- Turns compressed air into the jet that drives a vacuum ejector.
- Supply: 6 bar, with some water and oil. Each nozzle may pass 75 l/min of free air at most.
- Datum: the shoulder at the bottom of its seat in the ejector body.
- Seat: 8 mm reamed bore, open towards the supply for 17 mm. The outer 11 mm of that is taken up by a pipe thread.
- Beyond the shoulder: a 4 mm bore, crossed at 5 mm by a 5 mm suction passage.
- The ejector's throat, 2.4 mm in diameter, opens 7.5 mm beyond the shoulder on the same axis.
- Air must be able to flow in round the jet.
- 120 a year.

At 7 bar absolute a 1 mm orifice passes 0.785 x 7 x 0.2 = 1.1 l/s, or 66 l/min, which is inside the limit.

After the orifice the bore widens to 1.3 and then 1.6 mm, so the air expands inside the nozzle and leaves as a jet narrower than the 2.4 mm throat. Two drilled steps approximate the cone without a special tapered reamer.

The tip stands 6.5 mm beyond the shoulder, 1 mm short of the throat. The nose is 3.5 mm thick and tapers to 2.6 mm, leaving suction air a way round it. The 8.04 mm body is a press fit, 6 mm long so that it ends at the thread, and the supply pushes it onto its shoulder.

Brass drills cleanly at this size and does not rust. Seat, nose, flare and orifice are cut in one chucking to keep the jet on axis. The 2.5 mm inlet is drilled from the back.

The part in build123d (millimetres):

```python
"""Nozzle. The air expands in the flare after the orifice, and leaves as a jet that fits the ejector's throat."""

from build123d import *

Z = Vector(0, 0, 1)
NOZZLE_D = 8
NOZZLE_L = 6
NOZZLE_NOSE = 6.5
NOZZLE_TIP = 2.6
ORIFICE = 1
NOZZLE_FLARE = [(1.6, 1.5), (1.3, 2.5)]  # bore and depth from the tip: the hidden Laval cone is drilled in two steps


def bore(at, along, d, depth, **more):
    return dict(at=tuple(Vector(at)), along=tuple(along), d=d, depth=depth, **more)


UP = (Align.CENTER, Align.CENTER, Align.MIN)
CUT = Mode.SUBTRACT
POINT = 0.3  # height of a 118 degree drill's point, in diameters


def profile(points):
    """A half section (r, z) to revolve about z."""
    with BuildSketch(Plane.XZ) as sketch:
        Polygon(*points, align=None)
    return sketch.sketch


def rod(at, along, d, length, mode=Mode.ADD):
    with Locations(Plane(at, z_dir=along)):
        Cylinder(d / 2, length, align=UP, mode=mode)


def drill(holes):
    for hole in holes:
        at, along, d = Vector(hole["at"]), Vector(hole["along"]), hole.get("ream", hole["d"])
        with Locations(Plane(at, z_dir=along)):
            add(Solid.revolve(profile([(0, 0), (d / 2, 0), (d / 2, hole["depth"]), (0, hole["depth"] + POINT * d)]).face(), 360, Axis.Z), mode=CUT)
        if "tap" in hole:
            rod(at, along, hole["tap"], hole["tap_depth"], CUT)
        if "countersink" in hole:
            with Locations(Plane(at, z_dir=along)):
                Cone(hole["countersink"] / 2, 0, hole["countersink"] / 2, align=UP, mode=CUT)


def turned(points, holes=()):
    with BuildPart() as part:
        revolve(profile(points), Axis.Z)
        drill(holes)
    return part.part


NOZZLE_OD = NOZZLE_D + 0.04  # pressed into the ejector; the air pushes it onto its shoulder
NOZZLE_PROFILE = [(0, -NOZZLE_NOSE), (NOZZLE_TIP / 2, -NOZZLE_NOSE), (1.75, -NOZZLE_NOSE + 2), (1.75, 0), (NOZZLE_OD / 2 - 0.4, 0), (NOZZLE_OD / 2, 0.4), (NOZZLE_OD / 2, NOZZLE_L), (0, NOZZLE_L)]
NOZZLE_INLET = (2.5, 8)

flare = [bore((0, 0, -NOZZLE_NOSE), Z, *step) for step in NOZZLE_FLARE]

result = turned(NOZZLE_PROFILE, [bore((0, 0, NOZZLE_L), -Z, *NOZZLE_INLET), bore((0, 0, NOZZLE_L), -Z, ORIFICE, NOZZLE_L + NOZZLE_NOSE + 1)] + flare)
```
